Job: take the motor's torque in a small servo and pass it to the pinion that this wheel sits on. At stall the motor gives 20.7 mN·m.

The motor pinion is case-hardened: module 0.3, 9 teeth, shift +0.5, 20°, centres 9.15 mm. The carrier pinion has module 0.3, 15 teeth and shift +0.45, shortened to 4.77 mm diameter over 1.0 mm, with a shoulder behind. Its root diameter is 4.02 mm.

From the carrier's free end, the fixed deck lies 0.3 mm below and another wheel turns 1.35 mm above. A 5 mm shaft stands 10.6 mm from the axis, opposite the motor. The finished gear is slid in sideways through a slot 1.7 mm high, measured from the deck.

We make 5,000 a year to a tight cost, and the wheel must run flat.

Centres of 9.15 mm at module 0.3 give 61 teeth in all, so this wheel has 52, with shift −0.5. It is 15.9 mm over the tips and passes the 5 mm shaft with 0.15 mm to spare.

The room above and below allows little more than a 1 mm face. Quenching so thin a disc could warp it, so I cut it from 42CrMo4 bar that is already toughened. That also saves a heat treatment. The tooth force at stall is only 20.7 / 1.35 = 15 N, but the teeth are tiny, so their life needs a test. The softer wheel runs against a hard pinion.

The hole is broached to the carrier's tooth form, 0.015 mm tight on the tips. It centres and drives the wheel with no key. It is drilled 4.2 mm first, which clears the carrier's roots, and countersunk on the entry side.

The model, in build123d:

```python
"""First wheel."""

import math
from collections import namedtuple
from build123d import *

LEAD_IN = 0.3
Gear = namedtuple("Gear", "module teeth shift thinning topping", defaults=[0])  # thinning gives the backlash; topping keeps a land on the tips
PRESSURE_ANGLE = 20
FIRST_WHEEL = Gear(0.3, 52, -0.5, 0.04)
FIRST_PINION = Gear(0.3, 15, 0.45, 0.01)
STUB_PRESS = 0.015
SOCKET_LEAD = 0.08


def tip_radius(gear):
    return gear.module * (gear.teeth / 2 + gear.shift + 1) - gear.topping


def root_radius(gear):
    return gear.module * (gear.teeth / 2 + gear.shift - 1.25)


def stub_radius(pinion):
    """The end of a pinion that carries its wheel has its teeth shortened by one module."""
    return pinion.module * (pinion.teeth / 2 + pinion.shift)


POST_FLANGE = (7.1, 0.5)
DECK = 3.7
BUSH_FLANGE = (5.5, 0.3)
GEAR_GAP = 0.3
END_PLAY = 0.1
FIRST_FACE = 1
SECOND_FACE = 1.3
FIRST_HOLE = 4.2
FIRST_LENGTH = 2.75
FIRST_Z = DECK + BUSH_FLANGE[1]
SECOND_WHEEL_Z = FIRST_Z + FIRST_LENGTH - END_PLAY - SECOND_FACE
POST_TOP = 8
SECOND_Z = POST_TOP + POST_FLANGE[1]
BELL, BELL_BORE, BELL_ROOF = 10.2, 8.6, 2
BELL_TOP = SECOND_Z + GEAR_GAP + BELL_ROOF
BELL_HEIGHT = BELL_TOP - SECOND_WHEEL_Z
ON_BASE = (Align.CENTER, Align.CENTER, Align.MIN)


def polar(radius, angle):
    return radius * math.cos(math.radians(angle)), radius * math.sin(math.radians(angle))


def rim(part, z, diameter, x=0, y=0):
    """The circular edges of that diameter at that height."""
    return part.edges().filter_by(GeomType.CIRCLE).filter_by(lambda e: abs(2 * e.radius - diameter) < 1e-4 and (e.arc_center - Vector(x, y, z)).length < 1e-4)


def flank(gear, inner, outer, thinning):
    """Points (radius, degrees from the tooth's middle) on one involute flank, from the radius inner or the base circle outward."""
    module, teeth, shift = gear[:3]
    alpha, pitch = math.radians(PRESSURE_ANGLE), module * teeth / 2
    base = pitch * math.cos(alpha)
    half = (module * (math.pi / 2 + 2 * shift * math.tan(alpha)) - thinning) / (2 * pitch) + math.tan(alpha) - alpha
    first, last = (math.sqrt(max((r / base) ** 2 - 1, 0)) for r in (inner, outer))
    rolls = [math.sqrt(first**2 + (last**2 - first**2) * k / 4) for k in range(5)]
    return [(base * math.hypot(1, t), math.degrees(half - t + math.atan(t))) for t in rolls]


def toothed_outline(gear, inner=None, outer=None):
    """Involute teeth between two radii, root and tip if not given; one tooth lies on +x."""
    inner, outer, step = inner or root_radius(gear), outer or tip_radius(gear), 360 / gear.teeth
    side = flank(gear, inner, outer, gear.thinning)
    (start, foot), (_, crest) = side[0], side[-1]
    with BuildSketch() as sketch:
        with BuildLine():
            for middle in (k * step for k in range(gear.teeth)):
                for hand in (-1, 1):
                    Spline([polar(r, middle + hand * a) for r, a in side])
                    if start > inner + 1e-6:
                        Line(polar(inner, middle + hand * foot), polar(start, middle + hand * foot))
                CenterArc((0, 0), outer, middle - crest, 2 * crest)
                CenterArc((0, 0), inner, middle + foot, step - 2 * foot)
        make_face()
    return sketch.sketch


def wheel_socket(pinion, hole):
    """The toothed hole of a wheel: the tips of the pinion's shortened teeth centre it, and their flanks drive it without play."""
    return toothed_outline(pinion, hole / 2, stub_radius(pinion) - STUB_PRESS / 2)


gear = FIRST_WHEEL
face = FIRST_FACE
mate = FIRST_PINION
hole = FIRST_HOLE
bell = False

height = BELL_HEIGHT if bell else face
with BuildPart() as part:
    extrude(toothed_outline(gear), face)
    if bell:
        Cylinder(BELL / 2, height, align=ON_BASE)
        Cylinder(BELL_BORE / 2, height - BELL_ROOF, align=ON_BASE, mode=Mode.SUBTRACT)
        chamfer(rim(part, height, BELL) + rim(part, 0, BELL_BORE), LEAD_IN)
    extrude(wheel_socket(mate, hole), height, mode=Mode.SUBTRACT)
    with Locations((0, 0, height)):
        CounterSinkHole(hole / 4, stub_radius(mate) + SOCKET_LEAD, height, 90)

result = part.part
```
